- Closes the rear of a reducer's turning carrier and supports the rear ends of two crankshafts.
- Datum: joint face on the carrier's four posts, distances rearward. Posts lie at 60, 120, 240 and 300 degrees, each 42 degrees wide, 35 to 61 mm radius.
- Cranks at 0 and 180 degrees, 48 mm radius: bearing cups 28 mm outside, backs at 13.2 mm, each followed by a 0.8 mm shim that must be held.
- Main bearing inner ring: 127 mm bore, 0.3 to 11.3 mm, backed by a 1.5 mm spacer of 136 mm outside diameter.
- Input gear's ball bearing: 65 × 7 mm, let into the rear face; 43 mm clear passage.
- Gears turn behind it, from 20 mm.
- Two cycloid discs, each 9 mm thick, orbit round the posts ahead of it. Its front face and the carrier guide them, with 0.4 mm of play in all, so nothing of the flange may stand ahead of the datum.
- 660 N m momentary through the post joint.
- Must come off to change spacer or shims, and go back in exactly the same place. 5,000 a year.

Removal and exact return matter as much as strength here. Eight counterbored M8 holes, two over each post, clamp the flange. Two tapered pin holes on 82 and 86 mm circles locate it one way round only. Two M6 threads over the other posts jack it off, and three 3 mm holes let pins push off the spacer and inner ring.

It is forged in C45, turned and milled, then finished as a pair with its carrier so that the crank bores align.

The flange is 17.8 mm thick, which sinks the screw heads 0.5 mm and leaves 9.3 mm under them. The crank bores go right through, each with a circlip groove to hold its shim.

The price is a thin web: between that groove and the ball bearing's bore only 0.8 mm remains, and 0.5 mm between the bores' chamfers at the rear face. A smaller passage would thicken it, but 43 mm is fixed.

The model, in build123d:

```python
"""Hold flange. z runs rearward from the reducer's output face; the joint face, the brief's datum, lies at POST_TOP = 45.7."""

from math import cos, hypot, radians, sin
from build123d import *

EDGE = 0.5  # lead-in on seats, bores and hole mouths
SMALL_EDGE = 0.3
MESH_Z = 36.5  # the plane between the discs
DISC_T = 9
DISC_GAP = 0.1
DISC_ROOM = 2 * DISC_T + 0.4  # between carrier and hold flange, which guide the discs
RIDGE_W = 19
RIDGE_REAR = MESH_Z + RIDGE_W / 2
MAIN_BORE = 127
MAIN_INNER_W = 11
TAPER_OD = 28
TAPER_W = 12
CENTRE_OD = 65
CENTRE_W = 7
MAIN_SEAT = MAIN_BORE + 0.02
CUP_HOUSING = TAPER_OD - 0.02
CENTRE_HOUSING = CENTRE_OD - 0.02
OUTPUT_D = 140
RELIEF_D = 64
FLANGE_RELIEF = 2.5
POST_TOP = MESH_Z + DISC_ROOM / 2
POST_ANGLES = (60, 120, 240, 300)
FLANGE_REAR, PASSAGE = 63.5, 43
SPACER_T = 1.5
SPACER_Z = RIDGE_REAR + MAIN_INNER_W
FLANGE_SHOULDER = SPACER_Z + SPACER_T
PUSH_CIRCLE, PUSH_ANGLES, PUSH_D = 133, range(30, 360, 120), 3  # pins push spacer and inner ring off through these
SCREW_CIRCLE = 106
SCREW_ANGLES = [post + side for post in POST_ANGLES for side in (-10, 10)]
SCREW_HOLE, SCREW_BORE, SCREW_BORE_DEPTH = 9, 14, 8.5
LIFT_CIRCLE, LIFT_ANGLES, LIFT_M = 82, POST_ANGLES[1::2], 6  # jacking threads over two posts
DOWEL_CIRCLES, DOWEL_ANGLES = (82, 86), POST_ANGLES[::2]  # unlike, so that the flange is pinned one way only
DOWEL_D = 6
DOWEL_L = 28
DOWEL_TAPER = 1 / 50
DOWEL_Z, DOWEL_PRESS = FLANGE_REAR - 1 - DOWEL_L, 0.02  # its small end, driven 1 mm home
MODULE, SUN_TEETH, SPUR_TEETH = 1, 57, 39
CRANK_R, CRANK_ANGLES = MODULE * (SUN_TEETH + SPUR_TEETH) / 2, (0, 180)
ECCENTRIC_W = DISC_T + DISC_GAP
REAR_CHEEK = MESH_Z + ECCENTRIC_W
WASHER_T = 1.3
SHIM_T = 0.8
REAR_CONE = REAR_CHEEK + WASHER_T
SHIM_Z = REAR_CONE + TAPER_W
BORE_CLIP_T, BORE_GROOVE_D, BORE_GROOVE_W = 1.2, 29.4, 1.3  # DIN 472 28 x 1.2
BORE_CLIP_Z = SHIM_Z + SHIM_T
BORE_GROOVE_Z = BORE_CLIP_Z + BORE_CLIP_T - BORE_GROOVE_W
CENTRE_FRONT = FLANGE_REAR - CENTRE_W
RING_RELIEF_D, RING_RELIEF_Z = 61, CENTRE_FRONT - 1  # in the hold flange, clear of the bearing's inner ring


def polar(radius, angle):
    return radius * cos(radians(angle)), radius * sin(radians(angle))


def on_circle(diameter, angles, z=0):
    return [(*polar(diameter / 2, angle), z) for angle in angles]


def dowel_places(z=0):
    return [(*polar(circle / 2, angle), z) for circle, angle in zip(DOWEL_CIRCLES, DOWEL_ANGLES)]


def dowel_bore(z):
    """Diameter and place of the tapered hole that runs through hold flange and post."""
    return DOWEL_D - DOWEL_PRESS + (z - DOWEL_Z) * DOWEL_TAPER, z


def chamfered(corners):
    """Points (r, z) of a half section whose corners are (diameter, z) or (diameter, z, chamfer)."""
    points = []
    for k, (d, z, *edge) in enumerate(corners):
        if not edge:
            points.append((d / 2, z))
            continue
        for other in (corners[k - 1], corners[(k + 1) % len(corners)]):
            dr, dz = (other[0] - d) / 2, other[1] - z
            points.append((d / 2 + edge[0] * dr / hypot(dr, dz), z + edge[0] * dz / hypot(dr, dz)))
    return points


def half_section(corners):
    with BuildSketch(Plane.XZ) as section:
        with BuildLine():
            Polyline(*chamfered(corners), close=True)
        make_face()
    return section.sketch


def hole_form(steps):
    """The room of a stepped hole along +z, from its (diameter, z) steps."""
    start, end = ([(0, z)] if d else [] for d, z in (steps[0], steps[-1]))
    with BuildPart() as form:
        revolve(half_section([*start, *steps, *end]), Axis.Z)
    return form.part


def mouth(d, z=0, edge=EDGE):
    return [(d + 2 * edge, z), (d, z + edge)]


def far_mouth(d, z, edge=EDGE):
    return [(d, z - edge), (d + 2 * edge, z)]


groove_end, head_z = BORE_GROOVE_Z + BORE_GROOVE_W, FLANGE_REAR - SCREW_BORE_DEPTH
crank_bore = hole_form([
    *mouth(CUP_HOUSING, POST_TOP), (CUP_HOUSING, BORE_GROOVE_Z), (BORE_GROOVE_D, BORE_GROOVE_Z),
    (BORE_GROOVE_D, groove_end), (CUP_HOUSING, groove_end), *far_mouth(CUP_HOUSING, FLANGE_REAR),
])
screw_hole = hole_form([*mouth(SCREW_HOLE, POST_TOP, SMALL_EDGE), (SCREW_HOLE, head_z), (SCREW_BORE, head_z), *far_mouth(SCREW_BORE, FLANGE_REAR)])
holes = [
    (crank_bore, on_circle(2 * CRANK_R, CRANK_ANGLES)),
    (screw_hole, on_circle(SCREW_CIRCLE, SCREW_ANGLES)),
    (hole_form([dowel_bore(POST_TOP), *far_mouth(*dowel_bore(FLANGE_REAR))]), dowel_places()),
    (hole_form([*mouth(LIFT_M, POST_TOP, SMALL_EDGE), *far_mouth(LIFT_M, FLANGE_REAR, SMALL_EDGE)]), on_circle(LIFT_CIRCLE, LIFT_ANGLES)),
    (hole_form([(PUSH_D, FLANGE_SHOULDER), (PUSH_D, FLANGE_REAR)]), on_circle(PUSH_CIRCLE, PUSH_ANGLES)),
]
with BuildPart() as flange:
    revolve(half_section([
        (PASSAGE, POST_TOP + FLANGE_RELIEF, EDGE), (RELIEF_D, POST_TOP + FLANGE_RELIEF), (RELIEF_D, POST_TOP),
        (MAIN_SEAT, POST_TOP, EDGE), (MAIN_SEAT, FLANGE_SHOULDER), (OUTPUT_D, FLANGE_SHOULDER, SMALL_EDGE),
        (OUTPUT_D, FLANGE_REAR, EDGE), (CENTRE_HOUSING, FLANGE_REAR, EDGE), (CENTRE_HOUSING, CENTRE_FRONT),
        (RING_RELIEF_D, CENTRE_FRONT), (RING_RELIEF_D, RING_RELIEF_Z), (PASSAGE, RING_RELIEF_Z, EDGE),
    ]), Axis.Z)
    for form, places in holes:
        with Locations(*places):
            add(form, mode=Mode.SUBTRACT)

result = flange.part
```
